This shaft carries a servo motor's rotor at 2500 rpm and 12 N m peak, with a belt pulling 750 N sideways 28.5 mm ahead of the mounting face. Measured back from that face: the pulley's 19 h6 seat runs from −35, with a 6 mm keyway 25 long whose floor is 15.5 from the far side, and an M5 screw enters its tip by 10; a lip seal for 20 mm runs from −2.5 to 2.5; bearings sit at 4.5 to 18.5 (bore 20) and 135.8 to 146.8 (bore 15). Rotor sheets with a 21.99 bore and a 4.9 wide tab reaching 9.7 from the axis fill 33 to 131, between 3 mm rings bored 22, and an encoder sits on a 1:10 taper, 9 mm across at 157, drawn on by an M4 screw that enters by 7; 10,000 shafts a year.

The belt's moment peaks at the front bearing: 750 N × 40 mm = 30 N m, or 38 MPa in a 20 mm section. C45 carries that easily. The shaft is turned from bar, both keyways are milled, and the seats are ground between the 60° centres in its ends, so they share one axis.

Steps fall away from a 26 mm collar between 18.5 and 30. Its front shoulder locates the bearing, and its rear one stops the first ring. The rest of the rotor slides on from the back: the 22.05 core seat grips the sheets by 0.06 and the rings by 0.05, then come 20, the 15 mm journal, a 12 mm stub and the taper.

The core's keyway is 5 wide and 1.5 deep, and runs out to the rear so that the tabs can enter. Threads are 12.5 deep at the nose and 9 at the taper, both beyond their screws' ends.

The part in CadQuery (millimetres):

```python
"""Shaft."""

import math
import cadquery as cq

FLANGE_T = 8
LEAD_IN = 0.5
HOUSING_L = 134
M4 = (4, 0.7, 3.3, 4.5)
M5 = (5, 0.8, 4.2, 5.5)
FRONT_BEARING, REAR_BEARING = (20, 47, 14, 28.6), (15, 35, 11, 21.4)
FRONT_BEARING_Z = 4.5
WAVE_H = 1.7
WAVE_SEAT = 6.5
SHEET_T, SHEETS, CORE_Z = 0.5, 196, 33
BALANCE_PRESS = 0.05
CORE_KEY_W = 5
CORE_KEY_DEPTH = 1.5
BALANCE_T = 3
NOSE_D, NOSE_L, NOSE_SHOULDER, NOSE_PLAY, SEAL_EDGE = 19, 35, -5.5, 0.01, 0.2
KEYWAY_W, KEYWAY_L, KEYWAY_DEPTH = 6, 25, 3.5
KEY_GRIP = 0.02
NOSE_TAP_DEPTH, CENTRE_LIP = 12.5, 0.6  # thread depth as in DIN 332 for M5; at both ends the centre's cone opens 0.6 beyond the thread all round
COLLAR_D, CORE_SEAT_D, REAR_SHOULDER_D, STUB_D, BEARING_PRESS = 26, 22, 20, 12, 0.005
TAPER_D, TAPER_L, TAPER_Z, TAPER_TAP_DEPTH = 9, 10, 157, 9  # 1:10 for the encoder
PLATE_Z = FLANGE_T + HOUSING_L
CORE_L = SHEETS * SHEET_T
CORE_END = CORE_Z + CORE_L
REAR_BEARING_Z = PLATE_Z + WAVE_SEAT - WAVE_H - REAR_BEARING[2]
CIRCLIP_Z = FRONT_BEARING_Z + FRONT_BEARING[2]
CORE_SEAT = CORE_SEAT_D + BALANCE_PRESS


def tan(degrees):
    return math.tan(math.radians(degrees))


def revolved(*points):
    """A closed outline of radius and z, revolved about the z axis."""
    return cq.Workplane("XZ").polyline(points).close().revolve(360, (0, 0, 0), (0, 1, 0))


def tapped(size, depth):
    """A blind tapped hole from z = 0 down, with its centre and the drill's deeper end."""
    d, pitch, drill, _ = size
    end = depth + 2 * pitch
    return revolved(
        (0, 0),
        (d / 2 + CENTRE_LIP, 0),
        (d / 2, -CENTRE_LIP / tan(30)),  # 60 degree centre
        (d / 2, -depth),
        (drill / 2, -depth),
        (drill / 2, -end),
        (0, -end - drill / 2 * tan(20)),
    )


def shaft_steps():
    """Diameter and end of each step, from the nose back."""
    return [(NOSE_D - NOSE_PLAY, NOSE_SHOULDER), (FRONT_BEARING[0] + BEARING_PRESS, CIRCLIP_Z), (COLLAR_D, CORE_Z - BALANCE_T),
            (CORE_SEAT, CORE_END + BALANCE_T + LEAD_IN), (REAR_SHOULDER_D, REAR_BEARING_Z),
            (REAR_BEARING[0] + BEARING_PRESS, REAR_BEARING_Z + REAR_BEARING[2] + LEAD_IN), (STUB_D, TAPER_Z - 3), (TAPER_D, TAPER_Z)]


def shaft_outline():
    """Radius and z from nose to taper; each step has a chamfer toward its free end."""
    points, start = [], -NOSE_L
    for k, (d, end) in enumerate(shaft_steps()):
        edge = SEAL_EDGE if k == 1 else LEAD_IN
        points += [(d / 2 - edge, start), (d / 2, start + edge)] if k < 3 else [(d / 2, start)]
        points += [(d / 2, end - edge), (d / 2 - edge, end)] if 2 <= k < 7 else [(d / 2, end)]
        start = end
    tip = (TAPER_D - TAPER_L / 10) / 2
    return points + [(tip + 0.3 / 20, TAPER_Z + TAPER_L - 0.3), (tip - 0.3, TAPER_Z + TAPER_L)]


end = TAPER_Z + TAPER_L
shaft = revolved((0, -NOSE_L), *shaft_outline(), (0, end))

nose_keyway = (
    cq.Workplane("YZ", origin=(NOSE_D / 2 - KEYWAY_DEPTH, 0, -NOSE_L))
    .slot2D(2 * KEYWAY_L, KEYWAY_W - KEY_GRIP, 90)
    .extrude(KEYWAY_W)
)
# the core's keyway, open to the rear
core_keyway = (
    cq.Workplane("YZ", origin=(CORE_SEAT_D / 2 - CORE_KEY_DEPTH, 0, (CORE_Z + TAPER_Z) / 2))
    .slot2D(TAPER_Z - CORE_Z + CORE_KEY_W, CORE_KEY_W, 90)
    .extrude(CORE_KEY_W)
)
nose_tap = tapped(M5, NOSE_TAP_DEPTH).rotate((0, 0, 0), (1, 0, 0), 180).translate((0, 0, -NOSE_L))
taper_tap = tapped(M4, TAPER_TAP_DEPTH).translate((0, 0, end))

result = shaft.cut(nose_keyway).cut(core_keyway).cut(nose_tap).cut(taper_tap)
```
